This pinion turns on a fixed pin in a servo's gear train and carries a wheel that drives it. Measure heights from the shim it runs on.

The pin is hardened, 3.002 to 3.008 across. The driving wheel is 1.4 thick, sits from 0 to 1.4, and must be centred and driven by the pinion. The driven wheel has 64 teeth, module 0.4, 20 degrees, shift -0.4. It stands 15.6 away and spans 2.0 to 4.0. The rest of the stack on the pin leaves 4.5 of length here, end float included; the toleranced lengths can add up to 0.15 either way.

Torque reaches 0.22 N m at stall, speed 2,740 rpm. Grease only, -20 °C to a case near 80 °C. Yearly need: 1,500.

Fourteen teeth follow from 2 x 15.6 / 0.4 - 64. A shift of +0.4 balances the wheel and puts the root at 4.92, which leaves 0.93 of wall over the bore.

The teeth push with 0.225 N m / 2.8 mm = 80 N, and the bore rubs on a hardened pin. So I hob it from 16MnCr5, case-harden it and grind it.

The bore is 3.06. The pressed-on wheel closes it by up to 0.016, and 0.03 to 0.06 of running play remains.

To carry the wheel I turn the teeth down to 6.0 over the first 1.4. The shortened teeth drive the wheel by their flanks, and the full teeth behind them form its shoulder. From there they run to 4.25, past both faces of the driven wheel. That length leaves 0.25 of end float, so 0.1 remains when the tolerances add up the wrong way.

The part in CadQuery (millimetres):

```python
"""First pinion."""

import math
import cadquery as cq

LEAD_IN, SMALL_EDGE = 0.3, 0.2


class Teeth:
    """Involute teeth; backlash is what comes off each tooth's thickness, topped the blank's diameter where the teeth are stubbed."""

    def __init__(self, count, module, shift, backlash=0.025, angle=20, topped=0):
        self.count = count
        self.module = module
        self.shift = shift
        self.backlash = backlash
        self.angle = angle
        self.topped = topped

    @property
    def pitch_d(self):
        return self.module * self.count

    @property
    def tip_d(self):
        return self.topped or self.module * (self.count + 2 + 2 * self.shift)

    @property
    def root_d(self):
        return self.module * (self.count - 2.5 + 2 * self.shift)

    def half_angle(self, radius):
        """Half the angle that a tooth spans at this radius."""
        pressure = math.radians(self.angle)
        there = math.acos(min(1, self.pitch_d / 2 * math.cos(pressure) / radius))
        thickness = self.module * (math.pi / 2 + 2 * self.shift * math.tan(pressure)) - self.backlash
        return math.degrees(thickness / self.pitch_d + (math.tan(pressure) - pressure) - (math.tan(there) - there))


FIRST_PINION = Teeth(14, 0.4, 0.4)
GEAR_BORE_D = 3.06  # closes by 0.016 at most under the wheel, which leaves 0.03 to 0.06 of running play
FIRST_FACE = 1.4
FIRST_L = 4.25
FIRST_STUB_D = 6
THIRD_SEAT_L = 1.6


def polar(radius, degrees):
    return radius * math.cos(math.radians(degrees)), radius * math.sin(math.radians(degrees))


def flank(teeth, steps=4):
    """Radius and half angle of a tooth, from the end of its root round up to its tip."""
    foot = teeth.root_d / 2 + 0.2 * teeth.module
    radii = [foot + (teeth.tip_d / 2 - foot) * k / steps for k in range(steps + 1)]
    return [(r, teeth.half_angle(r)) for r in radii]


def gear_outline(teeth):
    """All teeth, with a gap on +X."""
    pitch, side = 360 / teeth.count, flank(teeth)
    outline = cq.Workplane("XY").moveTo(*polar(side[0][0], pitch / 2 - side[0][1]))
    for k in range(teeth.count):
        middle = (k + 0.5) * pitch
        rise = [polar(r, middle - half) for r, half in side]
        fall = [polar(r, middle + half) for r, half in reversed(side)]
        outline = (
            outline.spline(rise[1:], includeCurrent=True)
            .threePointArc(polar(teeth.tip_d / 2, middle), fall[0])
            .spline(fall[1:], includeCurrent=True)
            .threePointArc(polar(teeth.root_d / 2, middle + pitch / 2), polar(side[0][0], middle + pitch - side[0][1]))
        )
    return outline.close()


def stub_profile(stub_d, stub_l, seat_d=None):
    """Radius and height along a stub, from its tapered end to the shoulder; seat_d would add a step, which this pinion doesn't have."""
    profile, step_z = [(stub_d / 2 - 0.15, 0), (stub_d / 2, LEAD_IN)], stub_l - THIRD_SEAT_L
    if seat_d:
        profile += [(stub_d / 2, step_z), (seat_d / 2, step_z + SMALL_EDGE)]
    return [*profile, (profile[-1][0], stub_l)]


teeth = FIRST_PINION
length = FIRST_L
stub_d = FIRST_STUB_D
stub_l = FIRST_FACE
seat_d = None

around_stub = (
    cq.Workplane("XZ")
    .polyline([(teeth.tip_d, 0), (teeth.tip_d, stub_l), *reversed(stub_profile(stub_d, stub_l, seat_d))])
    .close()
    .revolve(360, (0, 0, 0), (0, 1, 0))
)
edge = teeth.tip_d / 2 - SMALL_EDGE
around_end = (
    cq.Workplane("XZ")
    .polyline([(edge, length), (edge + 1, length - 1), (edge + 1, length)])
    .close()
    .revolve(360, (0, 0, 0), (0, 1, 0))
)

pinion = (
    gear_outline(teeth)
    .extrude(length)
    .cut(around_stub)
    .cut(around_end)
    .cut(cq.Workplane("XY").circle(GEAR_BORE_D / 2).extrude(length))
    .edges("%CIRCLE")
    .filter(lambda e: abs(e.radius() - GEAR_BORE_D / 2) < 0.001)
    .chamfer(SMALL_EDGE)
)

result = pinion
```
